- Ties two crosspieces of a lifting linkage together, while a third slides along it.
- Datum: the rod's middle. The tied blocks are centred at ±61 mm, are 17.8 mm long and have 6.30 mm bores.
- The sliding block's bore is 6.325 mm, hard anodised and greased.
- In each tied block, two 4 mm pins cross at right angles to the rod, 4.1 mm from its axis and 3 mm either side of the block's centre. They must lock it lengthwise.
- The rod's ends stay inside the blocks.
- Pull: about 250 N in use, 1.65 kN when someone cranks the jack into its stop. The force on the blocks acts 3.6 mm to one side of the rod's axis.
- Wiped with ethanol; 6,000 a year.

A rod that is wiped with ethanol and slides in a hard bore wants to be stainless and smooth. I take 303, which machines well, turn it to length and grind it to 6.30 mm. That is a push fit in the tied blocks and leaves 0.025 mm in the sliding one.

At 136 mm long, it ends 1.9 mm inside each block's outer face. Chamfers of 0.5 mm help it into the bores.

Each locking pin needs a round notch of 2 mm radius, which cuts 1.05 mm into the rod. About 27.8 mm² remains, so the hard stop gives a mean stress of 1,650 / 27.8 = 59 MPa. At the block's face, bending can reach 1,650 x 3.6 / 24.5 = 242 MPa, on top of 53 MPa of pull. That is past 303's yield of about 240 MPa, so a hard stop may bend the rod and has to be tested. All four notches face the same way and are milled in one set-up, because their spacing fixes the distance between the blocks.

CAD program (CadQuery, mm):

```python
"""Guide rod. The notches face -y."""

import cadquery as cq

PIVOT_X = 61
BORE = 6.35  # the sliding block's bore as reamed, 1/4 inch; hard anodising narrows it to 6.325
PLAY = 0.05
CHAMFER = 0.5  # the rod's ends
ROD_Y = 16.5
ROD_L = 136
ROD_D = BORE - PLAY  # a push fit in the bores that lock it, which are reamed to this size
LOCK_D = 4
LOCK_X = 3
LOCK_Y = 12.4

notches = (
    cq.Workplane("YZ")
    .pushPoints([(LOCK_Y - ROD_Y, p + s) for p in (-PIVOT_X, PIVOT_X) for s in (-LOCK_X, LOCK_X)])
    .circle(LOCK_D / 2)
    .extrude(ROD_D, both=True)
)

rod = (
    cq.Workplane("XY")
    .circle(ROD_D / 2)
    .extrude(ROD_L / 2, both=True)
    .edges("%CIRCLE")
    .chamfer(CHAMFER)
    .cut(notches)
)

result = rod
```
